Main housing of a 400 W servo motor, 20,000 a year. Distances z run rearward from the mounting face; y points to the leads.

- Mounting: 80 mm square flange, 70 h7 spigot, four M6 screws on a 90 mm circle, tightened from behind by a straight key.
- Shaft seal, 30 mm outside, z -2.7 to 4.3.
- Bearing, 35 x 11 mm, z 7.5 to 18.5, sliding, with a 1.7 mm wave washer ahead; 430 N radially.
- Steel stator, 72 +0.06/-0.03 mm, z 21 to 51, reaction 3.8 N m. Its coils reach forward to z 17.3 at 20.3 mm from the axis, and to z 15.1 from 28.5 mm outward. Posts 7 mm wide on its front end, z 16.6 to 21 and 32.5 to 34.5 mm from the axis, every 30° from 11.7° (counted from x toward y), may key it.
- Rear bracket: joint at z 65, 73 H6 register 4 mm deep, M3 screws at (±21.3, ±34.8) reaching z 40.6, 2 mm dowel at (36.6, 13).
- Lead outlet: foot 20.2 x 14.9 mm, z 49.4 to 64.3, 38.8 mm above the axis; leads at z 59.7; M3 threads at x 5.7, z 52.7 and x -5.7, z 54.1, the second for the earth lug, which needs bare metal.
- Runs at 90 °C, splashed with coolant.

One piece should carry the spigot, bearing and stator, so that no joint lies between them. At 20,000 a year I die-cast it in A380, parted at the back of the flange, and turn the fits in two chuckings.

The stator seat is 71.91 mm. Steel and aluminium part by about 0.045 mm at 90 °C, so even the smallest stator stays tight. Four pairs of ribs take front posts between them, with about 0.3 mm each side, and hold the stator against turning.

A groove along each corner lets the key reach the M6 screws. The thick metal beside the grooves is cored from both ends, which leaves about 2 mm of wall at the stator's seat. The long M3 screws find their thread in a 6.5 mm web between the two cores, so only a short length is tapped.

The outlet gets a milled seat, with an 18 x 4.4 mm window for the leads.

The model, in build123d:

```python
"""Frame."""

import math
from functools import cache
from build123d import *

FLANGE, FLANGE_T, FLANGE_R = 80, 8, 7
MOUNT_PCD, MOUNT_HOLE = 90, 6.6
SPIGOT_D, SPIGOT_H = 69.985, 3
FACE_POCKET_D, FACE_POCKET_BORE, FACE_POCKET_Z, FACE_RIBS, FACE_RIB_T = 65, 38, 5, 8, 2.5
BODY_HALF, FLAT_HALF, SIDE_HALF = 39, 25.6, 20.4  # at the frame's rear end
GROOVE_SLOPE, GROOVE_R, EDGE_R = 30, 4.5, 1
FRAME_L = 65
FRAME_DRAFT = 0.6
STOCK = 0.5  # on the castings' turned faces
M3 = 3
M3_PITCH = 0.5
FRAME_SCREW_X = 21.3
FRAME_SCREW_Y = 34.8
DOWEL_AT = (36.6, 13)
DOWEL_D = 2
DOWEL_IN = 3
THREAD_WEB_Z, THREAD_WEB_T, REAR_PIN_D, PILOT_TIP_D = 40, 6.5, 5.4, 2.1
CORNER_PINS = [(FRAME_SCREW_X, FRAME_SCREW_Y, 7, THREAD_WEB_Z), (35, 18.4, 5, 17)]  # 2 mm of wall is left at the stator's seat
CORNER_SLOTS, CORNER_SLOT_R, CORNER_SLOT_W, CORNER_SLOT_Z = [(51, 71), (19, 39)], 38.3, 3.4, 5.5
BLOCK_TOP, BLOCK_HALF, BLOCK_FOOT_HALF, BLOCK_R, BLOCK_BLEND = 49.3, 13, 14.7, 1.5, 2.2
SEAL_D = 30
SEAL_FLOOR_Z = 4.3
WEB_BORE = 24
WAVE_Z = 5.8
FRONT_BEARING = (15, 35, 11)
FRONT_SEAT_D = FRONT_BEARING[1] + 0.01  # H6: the outer ring slides
BOSS_D, BOSS_FOOT_D, BOSS_Z, FRAME_FLOOR_Z = 38.8, 41.2, 16, 8.5  # the boss stays 1.5 from the coils
REGISTER_D, REGISTER_L = 73, 4  # the bracket's spigot in the frame
LEAD_IN = 0.5
TEETH = 12
STATOR_D = 72
STACK_Z = 21
STACK_L = 30
STACK_END_Z = STACK_Z + STACK_L
STATOR_SEAT_D, FRAME_BORE = STATOR_D - 0.09, 72.4  # shrink fit, of which 0.045 is left with the frame at 90 C; the way in
TOOTH_ANGLES = [(k + 0.5) * 360 / TEETH for k in range(TEETH)]
STATOR_TURN = -3.3  # the stator is turned so far to suit the leads, and its posts and the ribs with it
POST_W = 7
KEY_RIBS, KEY_RIB_X, KEY_RIB_T, KEY_RIB_PLAY = 4, 33.6, 2, 0.35  # pairs of ribs in the frame take four front posts between them, and key the stator
OUTLET_Z = 59.7
OUTLET_W = 20
OUTLET_DEEP = 9
OUTLET_FOOT, OUTLET_SEAT_PLAY = BODY_HALF - 0.2, 0.25  # the block stands in a milled seat, which stays bare
LEAD_PITCH = 3.8
WINDOW_W, WINDOW_DEEP, WINDOW_R = 18, 4.4, 1.3
FOOT_AHEAD = 10.3
OUTLET_SCREW_AHEAD = 7
EARTH_AHEAD = 5.6
ON_FLOOR = (Align.CENTER, Align.CENTER, Align.MIN)


def tan(degrees):
    return math.tan(math.radians(degrees))


def polar(radius, degrees):
    return radius * math.cos(math.radians(degrees)), radius * math.sin(math.radians(degrees))


def four(x, y):
    return [(x, y), (-x, y), (-x, -y), (x, -y)]


MOUNT_HOLES = [polar(MOUNT_PCD / 2, 45 + 90 * k) for k in range(4)]
FRAME_SCREWS = four(FRAME_SCREW_X, FRAME_SCREW_Y)
LEAD_XS = [(k - 1.5) * LEAD_PITCH for k in range(4)]
EARTH_AT, OUTLET_SCREW_AT = (LEAD_XS[0], EARTH_AHEAD), (LEAD_XS[-1], OUTLET_SCREW_AHEAD)
OUTLET_BASE = (OUTLET_W + 0.2, OUTLET_DEEP + 0.2)
FOOT_L = FOOT_AHEAD + OUTLET_BASE[1] / 2
FOOT_MID = FOOT_AHEAD - FOOT_L / 2
COIL_ANGLES = [a + STATOR_TURN for a in TOOTH_ANGLES]


def rounded(corners):
    """A face through corners (x, y, radius)."""
    with BuildSketch() as sketch:
        Polygon(*[c[:2] for c in corners], align=None)
        for x, y, radius in corners:
            if radius:
                fillet(sketch.vertices().sort_by_distance((x, y, 0))[0], radius)
    face = sketch.face()
    return face if face.normal_at().Z > 0 else -face


def facing_down(z):
    return Plane((0, 0, z), (1, 0, 0), (0, 0, -1))


def half_section(points):
    """A face through points (radius, z), to be revolved about z."""
    return Plane.XZ * rounded([(*p, 0)[:3] for p in points])


def body_outline(grow, block=False):
    """The body's section, so much fuller than at the frame's rear end. The frame has no cable block, so block stays False."""
    half, flat = BODY_HALF + grow, FLAT_HALF + grow
    side = SIDE_HALF + grow * tan(45 - GROOVE_SLOPE / 2)
    root = side + (half - flat) * tan(GROOVE_SLOPE)
    right = [(half, side, EDGE_R + grow), (flat, root, GROOVE_R - grow), (flat, half, EDGE_R + grow)]
    lug = [(BLOCK_FOOT_HALF, half, BLOCK_BLEND), (BLOCK_HALF, BLOCK_TOP, BLOCK_R)] if block else []
    upper = right + lug + [(-x, y, r) for x, y, r in reversed(right + lug)]
    lower = [(-x, -y, r) for x, y, r in right] + [(x, -y, r) for x, y, r in reversed(right)]
    return rounded(upper + lower)


def top_face(height):
    """On the face that the leads leave, at the outlet: z points out, y forward."""
    return Plane((0, height, OUTLET_Z), (1, 0, 0), (0, 1, 0))


def drilled(d, deep, pitch):
    """The dowel's blind hole from z = 0 down: the fitted length, the narrower drilled hole beyond it, and the drill's point."""
    core, bottom = (d - pitch) / 2, deep + 2 * pitch
    with BuildPart() as hole:
        revolve(half_section([(0, 0), (d / 2, 0), (d / 2, -deep), (core, -deep), (core, -bottom), (0, -bottom - core * tan(20))]), Axis.Z)
    return hole.part


def core_pin(d, deep):
    """A die's pin from z = 0 up, with the draft that its length asks for."""
    tip = d / 2 - deep * tan(0.2 + 9.5 / math.sqrt(deep))
    with BuildPart() as pin:
        revolve(half_section([(0, 0), (d / 2, 0), (tip, deep, 0.6), (0, deep)]), Axis.Z)
    return pin.part


@cache
def frame_core():
    """The room that the die's long core leaves in the frame."""
    mouth, seat, floor = STATOR_SEAT_D / 2, FRONT_SEAT_D / 2 - 0.4, WAVE_Z + STOCK
    with BuildPart() as core:
        revolve(half_section([
            (0, WAVE_Z - STOCK), (WEB_BORE / 2 - 0.7, WAVE_Z - STOCK), (WEB_BORE / 2 - STOCK, floor), (seat - 0.4, floor, 0.8), (seat, BOSS_Z + STOCK),
            (BOSS_D / 2, BOSS_Z + STOCK), (BOSS_FOOT_D / 2, FRAME_FLOOR_Z, 1.5), (mouth - 1.2, FRAME_FLOOR_Z, 1.5),
            (mouth, FRAME_L + STOCK), (0, FRAME_L + STOCK)]), Axis.Z)
        high = STACK_Z - STOCK - FRAME_FLOOR_Z + 1
        lean = high * tan(2)
        with BuildSketch(Plane.XY.offset(FRAME_FLOOR_Z - 1)):
            with PolarLocations(KEY_RIB_X + 2.5, KEY_RIBS, COIL_ANGLES[1]):
                with GridLocations(0, POST_W + 2 * KEY_RIB_PLAY + KEY_RIB_T, 1, 2):
                    RectangleRounded(5 + 2 * lean, KEY_RIB_T + 2 * lean, 1)
        extrude(amount=high, taper=2, mode=Mode.SUBTRACT)
        fillet(core.edges(Select.NEW), 0.8)
    return core.part


def face_pockets():
    """The hollows between the ribs inside the spigot."""
    with BuildPart() as pockets:
        with BuildSketch(Plane.XY.offset(-SPIGOT_H - STOCK)) as sectors:
            Circle(FACE_POCKET_D / 2)
            Circle(FACE_POCKET_BORE / 2, mode=Mode.SUBTRACT)
            with PolarLocations(FACE_POCKET_D / 4, FACE_RIBS):
                Rectangle(FACE_POCKET_D / 2 + 1, FACE_RIB_T, mode=Mode.SUBTRACT)
            fillet(sectors.vertices(), 2.5)
        extrude(amount=FACE_POCKET_Z + SPIGOT_H + STOCK, taper=3.5)
        fillet(pockets.edges().group_by(Axis.Z)[-1], 1.5)
    return pockets.part


def corner_cores():
    """Pins and blades of the die's front half, which take the bulk out of the body's eight corners."""
    arcs = [CenterArc((0, 0), CORNER_SLOT_R, first, last - first).edge() for first, last in CORNER_SLOTS]
    with BuildPart() as pins:
        with BuildSketch(Plane.XY.offset(-STOCK)):
            with PolarLocations(0, 4):
                for arc in arcs:
                    SlotArc(arc, CORNER_SLOT_W)
        extrude(amount=CORNER_SLOT_Z + STOCK, taper=4)
        fillet(pins.edges().group_by(Axis.Z)[-1], 0.8)
        for x, y, d, deep in CORNER_PINS:
            with Locations(*[(*p, -STOCK) for p in four(x, y)]):
                add(core_pin(d, deep + STOCK))
    return pins.part


@cache
def frame_casting():
    """Flange, bearing boss and stator tube in one die casting, parted at the back of the flange."""
    front = -SPIGOT_H - STOCK
    with BuildPart() as casting:
        with BuildSketch(facing_down(FLANGE_T)):
            RectangleRounded(FLANGE, FLANGE, FLANGE_R)
        extrude(amount=FLANGE_T + STOCK, taper=1.5)
        tube = body_outline(round((FRAME_L - FLANGE_T) * tan(FRAME_DRAFT), 2))
        extrude(Pos(0, 0, FLANGE_T) * tube, FRAME_L - FLANGE_T + STOCK, taper=FRAME_DRAFT)
        with Locations((0, 0, front)):
            Cone(SPIGOT_D / 2 + 0.4, SPIGOT_D / 2 + 0.6, SPIGOT_H, align=ON_FLOOR)
        add(frame_core(), mode=Mode.SUBTRACT)
        # cored seal bore; the skin behind it is the gate
        revolve(half_section([(0, front), (SEAL_D / 2 - 0.35, front), (SEAL_D / 2 - 0.7, SEAL_FLOOR_Z - STOCK, 0.8), (0, SEAL_FLOOR_Z - STOCK)]), Axis.Z, mode=Mode.SUBTRACT)
        add(face_pockets(), mode=Mode.SUBTRACT)
        add(corner_cores(), mode=Mode.SUBTRACT)
        with Locations(*[Location((x, y, FRAME_L + STOCK), (180, 0, 0)) for x, y in FRAME_SCREWS]):
            add(core_pin(REAR_PIN_D, FRAME_L + STOCK - THREAD_WEB_Z - THREAD_WEB_T), mode=Mode.SUBTRACT)
        with Locations(*[(x, y, THREAD_WEB_Z) for x, y in FRAME_SCREWS]):
            Cone(PILOT_TIP_D / 2, (M3 - M3_PITCH) / 2, THREAD_WEB_T, align=ON_FLOOR, mode=Mode.SUBTRACT)
        with Locations(*[(x, y, -STOCK) for x, y in MOUNT_HOLES]):
            Cone(MOUNT_HOLE / 2 - 0.15, MOUNT_HOLE / 2 - 0.65, FLANGE_T + STOCK, align=ON_FLOOR, mode=Mode.SUBTRACT)
    return casting.part


FRAME_FRONT = [(FLANGE, 0), (SPIGOT_D / 2, 0), (SPIGOT_D / 2, -SPIGOT_H + LEAD_IN), (SPIGOT_D / 2 - LEAD_IN, -SPIGOT_H)]
FRAME_SEAL_BORE = [(SEAL_D / 2 + 0.3, -SPIGOT_H), (SEAL_D / 2, -SPIGOT_H + 0.8), (SEAL_D / 2, SEAL_FLOOR_Z), (WEB_BORE / 2, SEAL_FLOOR_Z), (WEB_BORE / 2, WAVE_Z + STOCK)]
FRAME_STATOR_BORE = [
    (REGISTER_D / 2 + 0.3, FRAME_L), (REGISTER_D / 2, FRAME_L - 0.6), (REGISTER_D / 2, FRAME_L - REGISTER_L - 0.3), (FRAME_BORE / 2, FRAME_L - REGISTER_L - 0.9),
    (FRAME_BORE / 2, STACK_END_Z + 1.5), (STATOR_SEAT_D / 2, STACK_END_Z + 0.5), (STATOR_SEAT_D / 2, STACK_Z), (STATOR_SEAT_D / 2 - 1.5, STACK_Z)]
FRAME_BEARING_BORE = [(BOSS_D / 2 + 1, BOSS_Z), (FRONT_SEAT_D / 2 + LEAD_IN, BOSS_Z), (FRONT_SEAT_D / 2, BOSS_Z - LEAD_IN), (FRONT_SEAT_D / 2, WAVE_Z), (WEB_BORE / 2 - 1, WAVE_Z)]

with BuildPart() as frame:
    add(frame_casting())
    # mounting face, spigot and seal bore
    revolve(half_section([(0, -5), (FLANGE, -5), *FRAME_FRONT, *FRAME_SEAL_BORE, (0, WAVE_Z + STOCK)]), Axis.Z, mode=Mode.SUBTRACT)
    # rear face, register, stator seat and bearing bore
    inside = [*FRAME_STATOR_BORE, (BOSS_D / 2 + 1, STACK_Z), *FRAME_BEARING_BORE, (0, WAVE_Z)]
    revolve(half_section([(0, FRAME_L + 2), (FLANGE, FRAME_L + 2), (FLANGE, FRAME_L), *inside]), Axis.Z, mode=Mode.SUBTRACT)
    with Locations(*MOUNT_HOLES):
        Cylinder(MOUNT_HOLE / 2, FLANGE_T, align=ON_FLOOR, mode=Mode.SUBTRACT)
    with Locations(*[(x, y, THREAD_WEB_Z - 1) for x, y in FRAME_SCREWS]):
        Cylinder(M3 / 2, THREAD_WEB_T + 2, align=ON_FLOOR, mode=Mode.SUBTRACT)
    with Locations((*DOWEL_AT, FRAME_L)):
        add(drilled(DOWEL_D, DOWEL_IN + 0.5, 0.3), mode=Mode.SUBTRACT)
    # seat and window for the power outlet, and the threads for its screw and the earth screw
    with BuildSketch(top_face(OUTLET_FOOT)):
        with Locations((0, FOOT_MID)):
            RectangleRounded(OUTLET_BASE[0] + 2 * OUTLET_SEAT_PLAY, FOOT_L + 2 * OUTLET_SEAT_PLAY, WINDOW_R)
    extrude(amount=2, mode=Mode.SUBTRACT)
    with BuildSketch(top_face(OUTLET_FOOT)):
        RectangleRounded(WINDOW_W, WINDOW_DEEP, WINDOW_R)
        with Locations(EARTH_AT, OUTLET_SCREW_AT):
            Circle(M3 / 2)
    extrude(amount=-6, mode=Mode.SUBTRACT)

result = frame.part
```
